Totes of up to 30 kg ride directly on this tube, the body of a driven conveyor roller that turns at 100 rpm. Two steel end pieces with collars 35 mm across and 309 mm apart are pressed into it with spigots of 32.56 mm (js7), 12 mm long; their bearings are centred 343 mm apart, one tube may have to bear the whole 300 N at its middle, and a jammed tote can put 4.5 N m through the joint. The surface must stay clean without paint in dusty, dry halls, and 700 tubes are needed a year.

Totes would wear a coating off, so the tube is stainless 304, polished and left bare. It is 35 mm across, flush with the collars, and 309 mm long.

A wall of 1.5 mm is ample. With 300 N in the middle, the moment is 300 × 343/4 = 25.7 N m. Over a section modulus of 1,268 mm³ that makes 20 MPa.

Drawn tube is not round or accurate enough inside for a press fit. Each end is therefore faced and bored to 32.5 H7 for 13 mm, a little deeper than the spigot, and then tapers to the 32 mm bore. The interference is 0.02 to 0.07 mm. At the least of it, with friction of 0.12 and a rigid spigot, the joint holds about 20 N m. A 0.3 mm chamfer at the mouth starts the spigot straight.

The model, in build123d:

```python
"""Roller tube."""

from build123d import *

THIN = 1.5
PED_L = 400
ROLLER_D = 35
ROLLER_WALL = 1.5
SPROCKET_L = 32.5
CUP_COLLAR = 9
SPIGOT_L = 12
SPIGOT_D = 32.5
SPACER = 3
ROLLER_PLAY = 0.5  # of a roller between its two spacers
STANDOFF = 20  # from a roller rail to the end panel
RAIL_X = PED_L / 2 - THIN - STANDOFF
ROLLER_END = RAIL_X - SPACER
TUBE_L = 2 * ROLLER_END - SPROCKET_L - CUP_COLLAR - ROLLER_PLAY


def turned(profile):
    """Revolves a half section of (radius, z) corners about z."""
    with BuildSketch(Plane.XZ) as section:
        with BuildLine():
            Polyline(*profile, close=True)
        make_face()
    revolve(section.sketch, Axis.Z)


TUBE_SEAT = [(SPIGOT_D / 2 + 0.3, 0), (SPIGOT_D / 2, 0.3), (SPIGOT_D / 2, SPIGOT_L + 1), (ROLLER_D / 2 - ROLLER_WALL, SPIGOT_L + 2)]

with BuildPart() as tube:
    turned([(ROLLER_D / 2, 0), (ROLLER_D / 2, TUBE_L), *[(r, TUBE_L - z) for r, z in TUBE_SEAT], *TUBE_SEAT[::-1]])

result = tube.part
```
